Strap over the motors of a robot's outer arm; holds the cable conduit and a control panel. Datum: elbow axis on the deck, x rearward, mm.

- Feet: M4 threads at (35.5, ±25, 0) and (−160, ±26, 42); the front ones lie under a 5 mm flange, whose top at 47 is the seat.
- Conduit fitting, M32 thread with lock nut: (−4, 0, 120), leaning 18° rearward.
- Panel: four M3 standoffs on 49 × 30, plane centred at (−110.8, 0, 115.7), leaning 22° toward the nose; leads pass between them.
- Closing plate: two M3 screws at (38, ±11, 95), axes 45° rearward.
- Earth screw M4 at the rear.
- Motors below: 60 square at x 0, 72 high; 40 square at x −52, 126 high. The shell's inside is at 132 there. Another 40 square motor stands at x −95, 99 high.
- At the front: a nut 36 across turns about (−175, 0), 70 high; a bearing housing reaches forward to x −144, 61 high. The strap comes down between them.
- Plug screws at (26, ±12, 83) are driven from above.

Load: 0.4 kg of conduit and leads, swinging, and a thumb on the panel. 500 a year.

Only 6 mm lie between the tall motor and the shell, so the strap has to be thin: 2 mm S355 sheet, passing 1.5 mm above the motor, and 1 mm above its rear edge, where the conduit seat slopes down. Two millimetres also give the closing plate's M3 screws four turns of thread.

One laser-cut blank with seven bends makes feet, upright, slope, conduit seat, crest and panel seat. All bends have a 2 mm inside radius.

Seven bends add up their errors. The front feet therefore have 5 mm holes for M4 screws, and the panel's, closing plate's and earth screw's holes are drilled in a jig after bending. The 32.5 mm conduit hole and the window for the panel's leads are cut in the flat.

The strap is 43 mm wide at the rear, narrows to 30 mm over the crest and widens again at panel and feet. Two 8 mm holes in the slope let a driver down to the plug screws. Their centres lie 30 mm up the slope from the knee, where the slanted sheet, seen from above, leaves 2 mm before and behind the screws' axes. At 32 mm it would leave only 0.8 mm behind them, and a 1.5 mm key needs 0.9 mm to turn. The key must be a short angled one, since the conduit fitting overhangs the screws from 150 mm above the deck. It is powder coated, with the earth point masked.

CAD program (FreeCAD, mm):

```python
"""Bridge. x and y count from the elbow's axis; the deck lies at z = 231."""

import math
import FreeCAD as App
import Part
from FreeCAD import Vector

OUTER_L = 175
QUILL_X = -OUTER_L
CLEAR = {2: 2.4, 3: 3.4, 4: 4.5, 5: 5.5, 6: 6.6, 8: 9}
GLAND_D = 32
INLET_X, INLET_Z, INLET_TILT = -4, 351, 18
SIZE_17 = dict(outside=80, spline=60, spline_t=8.5, length=32.5, gear=43, race=64, spline_circle=54, output_circle=74, seal=45, output_seal=66)
MOTOR_GAP = 12.5
OUTPUT_WEB = 11
ARM_BOTTOM_Z = 175
ELBOW_OUT_Z = ARM_BOTTOM_Z + OUTPUT_WEB
ELBOW_SPLINE_Z = ELBOW_OUT_Z + SIZE_17["length"]
BEAM_DECK_Z = ELBOW_SPLINE_Z + MOTOR_GAP
RAIL_Z = 258
BRIDGE_SCREWS = [(35.5, -25), (35.5, 25)]
RING_L = 20
RING_CIRCLE = 60
RING_ANGLES = (60, 120, 240, 300)
NUT_D = 36
SHELL_WALL = 2.5
PAD_X = -114.5
PAD_Z = 356
PAD_TILT = 22
PANEL_T = 1.5
PANEL_WINDOW = (46, 29)
STANDOFF_L = 6
PANEL_SCREWS = [(x, y) for x in (-24.5, 24.5) for y in (-15, 15)]
BRIDGE_T, BRIDGE_R, BRIDGE_HALF, BRIDGE_NECK, BRIDGE_PANEL_HALF, BRIDGE_EAR = 2, 2, 21.5, 15, 19.5, 5
BRIDGE_FROM, BRIDGE_BACK_X, BRIDGE_KNEE_Z, BRIDGE_CREST_Z, BRIDGE_LEG_X, BRIDGE_TO = 31, 48, 316, 360.5, -147, -166
BRIDGE_FOOT_Z, BRIDGE_EARTH_Y, BRIDGE_EARTH_Z = RAIL_Z + RING_L + BRIDGE_T, -13, 290
ACCESS_HOLES, ACCESS_D = [(30, -12), (30, 12)], 8  # up the slope from the knee, for the key to the plug screws; seen from above, the slanted sheet leaves 2 before and behind their axes
CAP_SCREWS = [(14, -11), (14, 11)]  # the same way, for the closing plate


def sin(degrees):
    return math.sin(math.radians(degrees))


def cos(degrees):
    return math.cos(math.radians(degrees))


def tan(degrees):
    return math.tan(math.radians(degrees))


def drill(plane, x, y, diameter, depth):
    return Part.makeCylinder(diameter / 2, depth, plane.multVec(Vector(x, y, 0)), plane.Rotation.multVec(Vector(0, 0, -1)))


def intersect(p, u, q, v):
    """The point where two lines in the xz plane meet, each given by a point and a direction."""
    w = q - p
    return p + u * ((w.x * v.z - w.z * v.x) / (u.x * v.z - u.z * v.x))


def upright(shape):
    return [e for e in shape.Edges if e.BoundBox.ZLength > BRIDGE_T / 2]


RING_HOLES = [(RING_CIRCLE / 2 * cos(a), RING_CIRCLE / 2 * sin(a)) for a in RING_ANGLES]
PAD = App.Placement(Vector(PAD_X, 0, PAD_Z), App.Rotation(Vector(0, -1, 0), PAD_TILT))
BRIDGE_EARTH = App.Placement(Vector(BRIDGE_BACK_X, BRIDGE_EARTH_Y, BRIDGE_EARTH_Z), App.Rotation(Vector(0, 1, 0), 90))
BRIDGE_SLOPE = App.Placement(Vector(BRIDGE_BACK_X, 0, BRIDGE_KNEE_Z), App.Rotation(Vector(-1, 0, 1), Vector(0, -1, 0), Vector(1, 0, 1), "ZXY"))
BRIDGE_SEAT = PAD * App.Placement(Vector(0, 0, -PANEL_T - SHELL_WALL - STANDOFF_L), App.Rotation())


def bridge_flats():
    """The bridge's flats from its rear foot to its front foot: plane, length, sheet, and angle and width of the bend that follows."""
    lines = [((BRIDGE_FROM, BEAM_DECK_Z), 0), ((BRIDGE_BACK_X, 0), 90), ((BRIDGE_BACK_X, BRIDGE_KNEE_Z), 135), ((INLET_X, INLET_Z), 180 - INLET_TILT), ((0, BRIDGE_CREST_Z), 180),
             ((BRIDGE_SEAT.Base.x, BRIDGE_SEAT.Base.z), 180 + PAD_TILT), ((BRIDGE_LEG_X, 0), 270), ((BRIDGE_TO, BRIDGE_FOOT_Z), 180)]
    axes = [(Vector(x, 0, z), Vector(cos(heading), 0, sin(heading))) for (x, z), heading in lines]
    corners = [axes[0][0], *[intersect(*a, *b) for a, b in zip(axes, axes[1:])], axes[-1][0]]
    angles = [b[1] - a[1] for a, b in zip(lines, lines[1:])] + [0]
    setbacks = [0] + [(BRIDGE_R + BRIDGE_T * (a > 0)) * tan(abs(a) / 2) for a in angles]
    wide, neck, seat_half = BRIDGE_HALF, BRIDGE_NECK, BRIDGE_PANEL_HALF
    ear, fork = BRIDGE_SCREWS[1][1] + BRIDGE_EAR, RING_HOLES[0][1] + BRIDGE_EAR
    edges = [[(0, ear), (2 * BRIDGE_EAR, ear), (2 * BRIDGE_EAR + 1, wide), (None, wide)], [(0, wide), (None, wide)], [(0, wide), (None, wide)], [(0, wide), (-8, wide), (-1, neck), (None, neck)],
             [(0, neck), (None, neck)], [(0, neck), (1, neck), (7, seat_half), (None, seat_half)], [(0, seat_half), (2, seat_half), (10, neck), (None, neck)], [(0, neck), (2, neck), (6, fork), (None, fork)]]
    flats = []
    for k, edge in enumerate(edges):
        direction = axes[k][1]
        plane = App.Placement(corners[k] + direction * setbacks[k], App.Rotation(Vector(0, -1, 0), lines[k][1]))
        length = (corners[k + 1] - corners[k]).Length - setbacks[k] - setbacks[k + 1]
        half = [(length if s is None else s % length, y) for s, y in edge]

        def hole(x, y, z, radius):
            at = plane.inverse().multVec(Vector(x, y, z))
            return Part.makeCylinder(radius, BRIDGE_T, Vector(at.x, at.y, 0))

        points = [Vector(s, -y, 0) for s, y in half] + [Vector(s, y, 0) for s, y in reversed(half)]
        flat = Part.Face(Part.makePolygon(points + points[:1])).extrude(Vector(0, 0, BRIDGE_T))
        if k == 0:
            flat = flat.makeFillet(2, [e for e in upright(flat) if abs(abs(e.CenterOfMass.y) - ear) < 1e-4])
            for x, y in BRIDGE_SCREWS:
                flat = flat.cut(hole(x, y, BEAM_DECK_Z, CLEAR[4] / 2))
        if k == 3:
            flat = flat.cut(hole(INLET_X, 0, INLET_Z, GLAND_D / 2 + 0.25))
        if k == 5:
            at = plane.inverse().multVec(BRIDGE_SEAT.Base)
            window_l, window_w = PANEL_WINDOW[0] - 3, PANEL_WINDOW[1] - 4
            window = Part.makeBox(window_l, window_w, BRIDGE_T, Vector(at.x - window_l / 2, at.y - window_w / 2, 0))
            flat = flat.cut(window.makeFillet(7, upright(window)))
        if k == 7:
            flat = flat.cut(hole(QUILL_X, 0, BRIDGE_FOOT_Z, NUT_D / 2 + 2))
            flat = flat.makeFillet(2, [e for e in upright(flat) if e.CenterOfMass.x > 5])
            for x, y in RING_HOLES:
                if x > 0:
                    flat = flat.cut(hole(QUILL_X + x, y, BRIDGE_FOOT_Z, 2.5))
        flats.append((plane, length, flat, angles[k], 2 * half[-1][1]))
    return flats


parts = []
for plane, length, sheet, angle, width in bridge_flats():
    parts.append(sheet.transformed(plane.toMatrix()))
    if angle:
        corners = [Vector(length, y, z) for y, z in ((-width / 2, 0), (width / 2, 0), (width / 2, BRIDGE_T), (-width / 2, BRIDGE_T))]
        edge = Part.Face(Part.makePolygon(corners + corners[:1]))
        centre = Vector(length, 0, BRIDGE_T + BRIDGE_R if angle > 0 else -BRIDGE_R)
        bend = edge.revolve(centre, Vector(0, -math.copysign(1, angle), 0), abs(angle))
        parts.append(bend.transformed(plane.toMatrix()))
bridge = parts[0].multiFuse(parts[1:]).removeSplitter()

holes = [drill(BRIDGE_SEAT, x, y, CLEAR[3], BRIDGE_T) for x, y in PANEL_SCREWS]
for places, diameter in ((ACCESS_HOLES, ACCESS_D), (CAP_SCREWS, 3)):
    holes += [drill(BRIDGE_SLOPE, x, y, diameter, BRIDGE_T) for x, y in places]
holes.append(drill(BRIDGE_EARTH, 0, 0, CLEAR[4], BRIDGE_T))
for hole in holes:
    bridge = bridge.cut(hole)

result = bridge
Part.show(result)
```
